Sheet up to 2 mm thick is pushed against this guide on a shear's table, so that it is cut square. The guide also carries the millimetre scale.
Datum: middle of the cut line in the table's top; x right, y rear, mm.
- Table: ends at x 640 and y −605; M5 threads at x 624, y −50, −220, −390, −560.
- Sheet: 1000 wide, with its far edge no further left than x −398. The guiding face looks toward −x.
- Clamp bar: ends at x 600 and moves up and down.
- Moving blade: passes just behind y 0, out to x 622.
- Scale: 12 wide, 1 thick, centred on x 624, from y −8 to −602; M3 screws at x 626.5, y −25, −305, −585. Its top should lie flush.
- Workshop damp and oil; 300 a year.

The guide needs one straight edge and little else, and bright-drawn flat already has that. I take 28 x 8 in S235, saw it to 597 and blacken it against rust.

The 28 mm width runs from the table's end at x 640 to x 612. That leaves 1010 for a 1000 sheet, and 12 beside the clamp bar. At 8 high it stands well above a 2 mm sheet. It stops at y −8, clear of the moving blade, and runs forward to the table's edge for the longest guidance.

A bed 12.4 wide and 1 deep is milled along the top, so the scale lies flush and can't twist. The four countersunk M5 holes are in the floor of this bed: the scale covers the heads, and sheet can't catch on them. Three M3 threads beside the middle line hold the scale.

CAD program (FreeCAD, mm):

```python
"""Squaring fence. Origin: in its underside, on the scale's middle line, at the cut line."""

import FreeCAD as App
import Part
from FreeCAD import Vector

TABLE_L = 1280
TABLE_D = 605
TABLE_END = TABLE_L / 2
HEAD_SINK = 0.3
FENCE_W, FENCE_T, FENCE_REAR = 28, 8, -8
FENCE_SCREWS = (-50, -220, -390, -560)
SCALE_W, SCALE_T, SCALE_X = 12, 1, 624
SCALE_BED_W = SCALE_W + 0.4
SCALE_SCREW_X, SCALE_SCREWS = 2.5, (-25, -305, -585)
CLEARANCE = {3: 3.4, 5: 5.5, 6: 6.6, 8: 9, 10: 11, 12: 13.5, 16: 17.5}


def block(xs, ys, zs):
    size = [b - a for a, b in (xs, ys, zs)]
    return Part.makeBox(*size, Vector(xs[0], ys[0], zs[0]))


def drill(places, d, depth):
    return [Part.makeCylinder(d / 2, depth, p - Vector(0, 0, depth)) for p in places]


def sink_radius(d):
    """At the mouth of a countersink for an ISO 10642 head, which lies HEAD_SINK under the face."""
    return 1.12 * d + HEAD_SINK


def countersink(places, d, depth):
    height = sink_radius(d) - d / 2
    cones = [Part.makeCone(d / 2, sink_radius(d), height, p - Vector(0, 0, height)) for p in places]
    return drill(places, CLEARANCE[d], depth) + cones


outer = TABLE_END - SCALE_X
fence = block((outer - FENCE_W, outer), (-TABLE_D, FENCE_REAR), (0, FENCE_T))
fence = fence.cut(block((-SCALE_BED_W / 2, SCALE_BED_W / 2), (-TABLE_D, FENCE_REAR), (FENCE_T - SCALE_T, FENCE_T)))
fence = fence.cut(countersink([Vector(0, y, FENCE_T - SCALE_T) for y in FENCE_SCREWS], 5, FENCE_T))
fence = fence.cut(drill([Vector(SCALE_SCREW_X, y, FENCE_T) for y in SCALE_SCREWS], 3, FENCE_T))

result = fence.removeSplitter()
Part.show(result)
```
